- Guides the scrub head of a floor scrubber as it rises and falls, and stops it from twisting.
- The head carries a 20 mm square steel post with 3 mm corner radii, painted, sliding vertically through this part by up to 55 mm.
- The part sits in a fixed steel plate, 4.76 mm thick, with a 28.4 mm square opening centred on the post. Four M5 threads in the plate stand 30 mm apart fore and aft and 46 mm apart across.
- Worst load: 27 Nm about the post's axis, when only one of two brushes grips the floor.
- A moving yoke passes 31 mm behind the post's centre.
- Wet, with detergent and grit, and no greasing.
- 2,000 a year.

The post slides wet and ungreased, so I choose acetal: it runs dry on painted steel and hardly changes size in water. It is injection moulded in one piece.

A sleeve 28 mm square passes through the plate's opening and reaches 28 mm above and 25 mm below the plate's top face. A 3 mm flange, 42 x 60 mm, lies on the plate and keeps 10 mm from the yoke. At 27 Nm its four screws, 27.5 mm from the axis, each take about 245 N.

The bore is formed by two cores that meet near the flange. It is about 20.3 mm there and opens to 20.9 mm at both ends. That gives the cores their draft and the post a lead-in, with 0.16 mm a side at the tightest place. The price is that the post is guided closely only near the middle. Walls are 3.3 to 3.8 mm.

CAD program (FreeCAD, mm):

```python
"""Guide block."""

from math import radians, tan

import FreeCAD as App
import Part
from FreeCAD import Vector

POST = 20
GUIDE_HOLES = (30, 46)


def square(half, z):
    return Part.makePolygon([
        Vector(-half, -half, z),
        Vector(half, -half, z),
        Vector(half, half, z),
        Vector(-half, half, z),
        Vector(-half, -half, z),
    ])


def wedge(half, z, draft=1):
    """A block that narrows from its first z to its second."""
    lean = abs(z[1] - z[0]) * tan(radians(draft))
    return Part.makeLoft([square(half, z[0]), square(half - lean, z[1])], True, True)


def make_guide_block():
    half, bore = POST / 2 + 4, POST / 2 + 0.15
    length, width = GUIDE_HOLES[0] + 12, GUIDE_HOLES[1] + 14
    guide = Part.makeBox(length, width, 3, Vector(-length / 2, -width / 2, 0))
    guide = guide.makeFillet(5, [e for e in guide.Edges if e.BoundBox.ZLength > 1])
    for x in (-GUIDE_HOLES[0] / 2, GUIDE_HOLES[0] / 2):
        for y in (-GUIDE_HOLES[1] / 2, GUIDE_HOLES[1] / 2):
            guide = guide.cut(Part.makeCylinder(5.5 / 2, 5, Vector(x, y, -1)))
    for z in (-25, 28):
        guide = guide.fuse(wedge(half, (0, z), 0.6))
        guide = guide.cut(wedge(bore + 0.3, (z, 0), 0.6))
    return guide.removeSplitter()


result = make_guide_block()
Part.show(result)
```
